- Covers a quarter of an outdoor equipment house's roof, from eave to ridge.
- Datum: top outer corner of the walls; x along the eave wall, y toward the ridge, z up.
- Trusses at x = 12 and 1625 mm slope at 25°. Their tops are at z = 163 over the wall and 508 at the ridge, y = 740. Purlins run at y = 340 and 670, and the sheet is glued to them.
- The gable's outer face is at x = -188.7. It has pilot holes for the rake at y = 48, 261, 474 and 687, z = 159.4, 258.7, 358 and 457.4, and a 6 mm hole for the tab's screw at y = 29, z = 35.
- The next sheet starts at x = 1625, and the opposite slope meets this one at the ridge. Its upstand has pilot holes at x = 100, 750 and 1400, z = 525.7.
- An 80 mm cover strip, bedded in sealant, closes the joint at x = 1625. Its screws pass this sheet into the truss at x = 1607, y = 20 and 620. A ridge cap, also bedded in sealant, covers the ridge seam.
- Pilot holes in the face y = 0: seven at z = -20 (from x = 127.7, pitch 241), seven at z = 84 (same start, pitch 234), and at x = 30 and 1607, z = 52 and 131.
- A lifting thread M8 lies under the slope at x = 30, y = 20. After hoisting, a sealing screw closes it.
- Snow 1.2 kPa, gusts 40 m/s, rain, -34 to 45 °C.
- The brake folds 3 m. 120 a year.

Water should cross no joint between ridge and eave, so fascia, slope and half the ridge seam are one sheet of 1.27 mm 5052 aluminium. It is laser cut and folded. At 1815 mm long it fits the brake.

The fascia hangs 30 mm below the wall's top, which covers the wall's edge and reaches the lowest screws. At the ridge the edge stands up 30 mm, so the joint with the opposite slope lies above the running water; the ridge cap keeps the rain out of it. At the gable end a 50 mm rake folds down outside the gable, and a 45 mm tab from the fascia turns in behind it. The gable is held between them.

The widest span under snow is 340 mm, from eave to first purlin. Per millimetre of width, 0.0012 × 340² / 8 = 17.3 N mm, over 1.27² / 6, gives 64.5 MPa, well below yield; the sag is to be tested.

The long bends have a 4 mm inside radius, about three times the thickness, because they run along the grain. A 9 mm hole passes the lifting eyebolt.

CAD program (FreeCAD, mm):

```python
"""Right roof sheet. Fascia, slope and standing ridge seam in one, with the rake and a tab for the gable."""

import math
import FreeCAD as App
import Part
from FreeCAD import Vector

LENGTH = 3250
WIDTH = 1480
SKIN = 1.27
SKIN_R = 4
CORNER_SHORT = 167
STUD_W = 76
STUD_AT = SKIN + STUD_W / 2
SCREW_HOLE = 6
SCREW_PILOT = 4.2
SMALL_HOLE = 5.3
OVERHANG = 190
PITCH = math.radians(25)
FASCIA_DROP = 30
EAVE = 164
RAKE = 50
TRUSS_FLANGE = 36
TRUSS_AT = 12
SEAM_H = 30
TRUSS_SCREWS = (TRUSS_AT + TRUSS_FLANGE / 2, LENGTH / 2 - TRUSS_FLANGE / 2)
FASCIA_FIRST, LOW_PITCH, MID_PITCH, LOW_ROW, MID_ROW, TRUSS_ROWS = CORNER_SHORT - STUD_AT, 241, 234, -20, 84, (52, 131)
RAKE_SCREWS, GABLE_SCREW = [48 + 213 * i for i in range(4)], (29, 35)
SLOPE_SCREW = 20
JOINT_ROWS = (SLOPE_SCREW, 620)
X = Vector(1, 0, 0)
Y = Vector(0, 1, 0)
UP = Vector(0, -math.sin(PITCH), math.cos(PITCH))


def outline(corners):
    """A face through corners (point, radius); the first corner is sharp."""
    edges, last, count = [], corners[0][0], len(corners)
    for i in range(1, count + 1):
        point, radius = corners[i % count]
        first = end = point
        if radius:
            before = (corners[i - 1][0] - point).normalize()
            after = (corners[(i + 1) % count][0] - point).normalize()
            half = before.getAngle(after) / 2
            first = point + before * (radius / math.tan(half))
            end = point + after * (radius / math.tan(half))
            middle = point + (before + after).normalize() * (radius / math.sin(half) - radius)
        if last.distanceToPoint(first) > 1e-6:
            edges.append(Part.LineSegment(last, first).toShape())
        if radius:
            edges.append(Part.Arc(first, middle, end).toShape())
        last = end
    return Part.Face(Part.Wire(edges))


def prism(points, x0, x1):
    """A section with corners (y, z) or (y, z, radius), drawn out along x."""
    corners = [(Vector(x0, p[0], p[1]), p[2] if len(p) == 3 else 0) for p in points]
    return outline(corners).extrude(X * (x1 - x0))


def flange(a, b, leg, t, normal):
    """Folds a leg down from the edge a-b of a sheet that lies under the plane, left of that edge."""
    out = (b - a).normalize().cross(normal)
    section = [(0, 0, 0), (2 * t, 0, 2 * t), (2 * t, -leg, 0), (t, -leg, 0), (t, -t, t), (0, -t, 0)]
    return outline([(a + out * u + normal * v, r) for u, v, r in section]).extrude(b - a)


def drill(places, d, depth):
    """Holes down from each place (point, way), against its way, begun 0.1 above it."""
    return [Part.makeCylinder(d / 2, depth + 0.1, point + way * 0.1, way * -1) for point, way in places]


def roof_z(y, under=0):
    return EAVE + (y + SKIN) * math.tan(PITCH) - under / math.cos(PITCH)


def fascia(x, z):
    return Vector(x, -SKIN, z), -Y


def slope(x, y):
    return Vector(x, y, roof_z(y)), UP


# The screws of the roof sheet, by what they go into.
screws = {"wall": [fascia(FASCIA_FIRST + i * LOW_PITCH, LOW_ROW) for i in range(7)],
          "ceiling": [fascia(FASCIA_FIRST + i * MID_PITCH, MID_ROW) for i in range(7)],
          "truss": [fascia(x, z) for x in TRUSS_SCREWS for z in TRUSS_ROWS],
          "joint": [slope(TRUSS_SCREWS[1], y) for y in JOINT_ROWS],
          "lift": [slope(TRUSS_SCREWS[0], SLOPE_SCREW)],
          "gable": [(Vector(-OVERHANG, y, roof_z(y, RAKE / 2)), -X) for y in RAKE_SCREWS],
          "tab": [(Vector(SKIN - OVERHANG, GABLE_SCREW[0], GABLE_SCREW[1]), -X)]}

RIDGE_SCREWS = [(Vector(x, WIDTH / 2 - SKIN, roof_z(WIDTH / 2) + 16), -Y) for x in (100, 750, 1400)]

start, seam = 2 * SKIN - OVERHANG, WIDTH / 2 - SKIN
seam_top = roof_z(seam) + SEAM_H

# Outer face from the seam down to the fascia, then back up the inner face
sheet = prism([(seam, seam_top),
               (seam, roof_z(seam), SKIN_R),
               (-SKIN, EAVE, SKIN_R + SKIN),
               (-SKIN, -FASCIA_DROP),
               (0, -FASCIA_DROP),
               (0, roof_z(0, SKIN), SKIN_R),
               (WIDTH / 2, roof_z(WIDTH / 2, SKIN), SKIN_R + SKIN),
               (WIDTH / 2, seam_top)], start, LENGTH / 2 - 0.25)

# Rake, with its lower end filled out to the eave
eave = Vector(start, -SKIN, EAVE)
rise = Vector(0, math.cos(PITCH), math.sin(PITCH))
rake = flange(eave + rise * (WIDTH / 2 / math.cos(PITCH) - 26), eave + rise * 4, RAKE, SKIN, UP)
rake_end = prism([(1, EAVE - 4), (8, EAVE - 4), (26, roof_z(26, RAKE)), (1, roof_z(1, RAKE))], -OVERHANG, SKIN - OVERHANG)

# Tab for the gable, folded from the end of the fascia
notch = Part.makeBox(2 * SKIN, SKIN, EAVE - 60 + FASCIA_DROP, Vector(start, -SKIN, -FASCIA_DROP))
tab = flange(Vector(start + 2 * SKIN, -SKIN, EAVE - 62), Vector(start + 2 * SKIN, -SKIN, 4 - FASCIA_DROP), 45, SKIN, -Y)

part = sheet.fuse(rake).fuse(rake_end).cut(notch).fuse(tab).removeSplitter()

holes = drill(screws["wall"] + screws["ceiling"] + screws["truss"] + screws["joint"] + screws["gable"], SCREW_HOLE, SKIN + 0.1)
holes += drill(screws["lift"], 9, SKIN + 0.1)
holes += drill(screws["tab"], SCREW_PILOT, 3 * SKIN)
holes += drill(RIDGE_SCREWS, SMALL_HOLE, 3 * SKIN)

result = part.cut(holes)
Part.show(result)
```
